Sixty thousand of these a year join the fixed cup of a cabinet hinge to its moving arm. The link turns on two parallel 2.5 mm pins, 14.19 mm apart, between walls that are 14.0 mm apart at the narrowest. It swings through about 107 degrees. At full opening, the 5 mm round eye of a second link comes close: its centre is then 8.7 mm along from the cup's pin and 3.0 mm to one side of the line through both pins. Forcing the open door pulls the link with about 930 N. It must turn freely after plating and resist wear in a damp room.

The second link's eye decides the shape. Its edge comes within 0.5 mm of the line between the pins, so a band centred on that line would hit it. The band therefore lies wholly on the far side, 2.5 mm thick and tangent to the link's own 5 mm eyes.

That offset adds bending to the pull. With 930 N acting 1.25 mm off centre on a section 13.8 x 2.5 mm, the stress is about 110 MPa, which is low for hardened 42CrMo4. The steel is chosen for wear in the eyes.

The link is 13.8 mm wide, nearly filling the gap, which steadies the door. It is moulded from steel powder with draft from its middle, then the eyes are drilled to 2.65 mm, hardened and nickel plated. The 0.15 mm of play keeps it free after plating.

The part in CadQuery (millimetres):

```python
"""Outer link. Its band lies to one side, and so clears the inner link"""

import math

import cadquery as cq

DRAFT = 1
PIN_B = (8, 18.2)
PIN_D = (4.7, 32)
LINK_W = 13.8
EYE_R = 2.5
CORED_PIN = 2.3
LINK_HOLE = 2.65  # the links' eyes run free on the cup pin after both are hardened and plated
OUTER_L = math.dist(PIN_B, PIN_D)
FILLET_R = 1


def link(outline, pins, hole_d):
    """The link is one outline, drafted from the middle to both sides, with a hole for each pin."""
    return (
        outline.extrude(LINK_W / 2, taper=DRAFT / 2)
        .mirror("XY", union=True)
        .faces(">Z")
        .workplane(origin=(0, 0, 0))
        .pushPoints(pins)
        .hole(hole_d)
    )


drilled = True

# the fillets between eyes and band: where they end on the band, and on the eye
band_x = math.sqrt((EYE_R + FILLET_R) ** 2 - FILLET_R**2)
eye_x = band_x * EYE_R / (EYE_R + FILLET_R)
eye_y = FILLET_R * EYE_R / (EYE_R + FILLET_R)

outline = (
    cq.Workplane("XY")
    .moveTo(0, -EYE_R)
    .threePointArc((-EYE_R, 0), (eye_x, eye_y))
    .tangentArcPoint((band_x, 0), relative=False)
    .lineTo(OUTER_L - band_x, 0)
    .tangentArcPoint((OUTER_L - eye_x, eye_y), relative=False)
    .threePointArc((OUTER_L + EYE_R, 0), (OUTER_L, -EYE_R))
    .close()
)

result = link(outline, [(0, 0), (OUTER_L, 0)], LINK_HOLE if drilled else CORED_PIN)
```
